A sensor head, a steel tube filled with resin, needs a neat rear closure where its cable comes out. The closure is pushed into the wet resin as the last step. Measure everything from the front of the head.

- Tube: outside Ø4, bore 3.6, rear end at 26.4.
- The closure must pass a 4 mm clamp bore.
- Cable: Ø3 ±0.1, on the axis. The closure is threaded over it beforehand and must slide freely.
- A ring on the cable ends at 23.5; stay behind it.
- The whole head may be 30 long.
- Resin must be able to rise round the cable and seal it.
- The cable's pull is taken elsewhere, but the cable may bend at the exit.
- 50,000 pieces a year, in coolant, at -10 to 60 °C.

The bore follows from the thickest cable. At 3.2 it clears a 3.1 jacket by 0.05 a side, so the part slides and resin still fills the play. A 45° lead-in, 0.15 deep, takes the sharp edge off the exit.

Outside, a Ø3.9 rim, 0.6 thick, stops on the tube's end and stays inside its diameter. The Ø3.55 skirt leaves a glue line in the 3.6 bore. Its last 0.3 tapers to Ø3.4, so it enters easily and pushes surplus resin aside. The part reaches from 24.4 to 27, which keeps it 0.9 clear of the ring.

PA6 is tough enough for a skirt wall of 0.175. That is too thin for our moulder to fill, so the part is moulded with its bore to size, and rim and skirt are then skimmed. It carries no pull, so the thin wall is acceptable.

The model, in CadQuery:

```python
"""Rear plug."""

import cadquery as cq

HEAD_L = 27
RIM_D = 3.9
REAR_RIM = 0.6
BORE = 3.6
SKIRT_D, NOSE_D, NOSE_L = BORE - 0.05, BORE - 0.2, 0.3  # the skirt leaves a glue line and tapers to enter
REAR_L, REAR_BORE = 2.6, 3.2  # slides over a cable of 3 +-0.1, and resin fills the play
LEAD_IN = 0.15

result = (
    cq.Workplane("XZ")
    .polyline(
        [
            (REAR_BORE / 2, HEAD_L - REAR_L),
            (NOSE_D / 2, HEAD_L - REAR_L),
            (SKIRT_D / 2, HEAD_L - REAR_L + NOSE_L),
            (SKIRT_D / 2, HEAD_L - REAR_RIM),
            (RIM_D / 2, HEAD_L - REAR_RIM),
            (RIM_D / 2, HEAD_L),
            (REAR_BORE / 2 + LEAD_IN, HEAD_L),
            (REAR_BORE / 2, HEAD_L - LEAD_IN),
        ]
    )
    .close()
    .revolve(360, (0, 0, 0), (0, 1, 0))
)
```
